A 12 mm ball screw moves a robot's carriage. Its far end needs a support that holds a bearing and a rubber end stop.

Requirements, from the screw's axis:
- Bearing 626, 19 outside and 6 wide. It must be free to shift lengthwise as the screw warms.
- The bed's floor lies 39 below. It is 6 thick and can be reached from underneath.
- The stop is 12 in diameter and 16 long, on an M4 stud. It must meet the nut bracket's end face above the nut's flange, which has a radius of 20.
- A second screw's nut bracket passes alongside: stay within 16 to either side. Another housing stands 16 behind the bearing's inner face, and a sensor stands on the floor 15 in front of that face.
- The stop takes up to 1,090 N from a drive stalled at peak torque, and about 950 N for an instant if the carriage hits at 500 mm/s.
- The support must return to the same place after removal.

Make 600 a year.

I mill the block from 6061-T6 plate, 28 wide. It is 12 thick behind the bearing's inner face, and its foot reaches 13 in front of that face. So it keeps inside all three room limits, with 2 mm to spare at either side, 4 mm at the housing and 2 mm at the sensor. The 19 mm seat is bored in the same set-up as the foot, which fixes the axis at 39. It is 7 deep for a 6 mm ring, leaving 1 mm for the screw to grow; a 15 mm hole behind it leaves a shoulder.

The stop's thread is 27 above the axis. Its lower edge then lies at 21 and clears the nut's flange by 1 mm.

Two M5 screws come up through the floor, 18 apart and 6 in front of the bearing's inner face. The stop tips the block over its rear edge, 18 behind them. A drive stalled at peak torque pulls 1,090 x 66 / 18 = 4 kN on the pair, and the full-speed hit about 3.5 kN. That is 2 kN a screw at most. A stainless M5 screw (A2-70) is tightened to about 4.5 kN and yields at 6.4 kN, so the foot stays down under either load.

That is what the long foot is for. In a foot only 12 deep the screws would stand 6 from that edge, and the stalled drive would pull 1,090 x 66 / 6 = 12 kN on the pair, or 6 kN a screw, and lift it. The foot is 16 high: that covers the screws' blind holes and stays 3 mm under the nut's flange.

A 5 mm dowel stands 6 behind the bearing's inner face, and a second 5 mm pin, relieved toward the first, between the screws. With the dowel alone the block could turn by about 1 degree in the floor's 5.5 mm screw holes.

The floor has to match. I ask the bed's designer to move this block's two screw holes 12 mm toward the nut, and to add a 5 mm H7 hole midway between them for the second pin. A hit still has to be tested.

CAD program (CadQuery, mm):

```python
"""Tail block of the carriage's ball screw.

The screw's axis is z, which runs toward the nut from 0 at the bearing's inner face; y is up from the bed's floor.
"""

import cadquery as cq

PITCH = {2.5: 0.45, 3: 0.5, 4: 0.7, 5: 0.8, 6: 1.0, 8: 1.25}
LEAD_IN = 0.5
AXIS_H = 39
SCREW = {  # fixed bearing and tail bearing (bore, outside, width), drive end, nut (body, flange, flats, bolt circle, bolt, angle)
    12: dict(fixed=(8, 22, 14), tail=(6, 19, 6), end=6, nut=(24, 40, 30, 32, 4, 30)),
    16: dict(fixed=(12, 28, 16), tail=(10, 26, 8), end=10, nut=(28, 48, 40, 38, 5, 45)),
}
TAIL_T = 12
FOOT_REACH, FOOT_H, FOOT_SCREW_Z = 13, 16, 6  # the foot runs out under the nut, so that its screws stand far from the edge it tips over
BUMPERS = {12: (12, 19, 27), 16: (16, 22, 29)}  # for each screw: diameter, and height over the axis on the housing and on the tail block
# The second pin, between the screws, is relieved toward the first
TAIL_SCREWS = [(-9, FOOT_SCREW_Z), (9, FOOT_SCREW_Z)]
TAIL_PINS = [(0, -TAIL_T / 2), (0, FOOT_SCREW_Z)]


def bore(body, pattern, diameter, depth):
    """An H7 seat with its lead-in."""
    return body.pushPoints(pattern).cskHole(diameter, diameter + 2 * LEAD_IN, 90, depth)


def tap(body, pattern, thread, depth):
    """Blind threads, drilled three pitches deeper."""
    return (
        body.pushPoints(pattern)
        .hole(thread, depth)
        .pushPoints(pattern)
        .hole(thread - PITCH[thread], depth + 3 * PITCH[thread])
    )


def tail_seat(body, size, thickness):
    """The tail bearing floats: its seat is 1 deeper than the ring is wide."""
    outside, width = SCREW[size]["tail"][1:]
    body = bore(body, [(0, 0)], outside, width + 1)
    return body.pushPoints([(0, 0)]).hole(outside - 4, thickness)


size = 12
width = 28

bumper_d, _, bumper_up = BUMPERS[size]
top = bumper_up + bumper_d / 2
tail = (
    cq.Workplane("YZ")
    .polyline([
        (-AXIS_H, -TAIL_T),
        (top, -TAIL_T),
        (top, 0),
        (FOOT_H - AXIS_H, 0),
        (FOOT_H - AXIS_H, FOOT_REACH),
        (-AXIS_H, FOOT_REACH),
    ])
    .close()
    .extrude(width / 2, both=True)
)

tail = tail_seat(tail.copyWorkplane(cq.Workplane("XY")), size, TAIL_T)
tail = tail.pushPoints([(0, bumper_up)]).hole(4, TAIL_T)

tail = tail.copyWorkplane(cq.Workplane("XZ", origin=(0, -AXIS_H, 0)))
tail = tap(tail, TAIL_SCREWS, 5, 11.5)
tail = bore(tail, TAIL_PINS, 5, 11)

result = tail
```
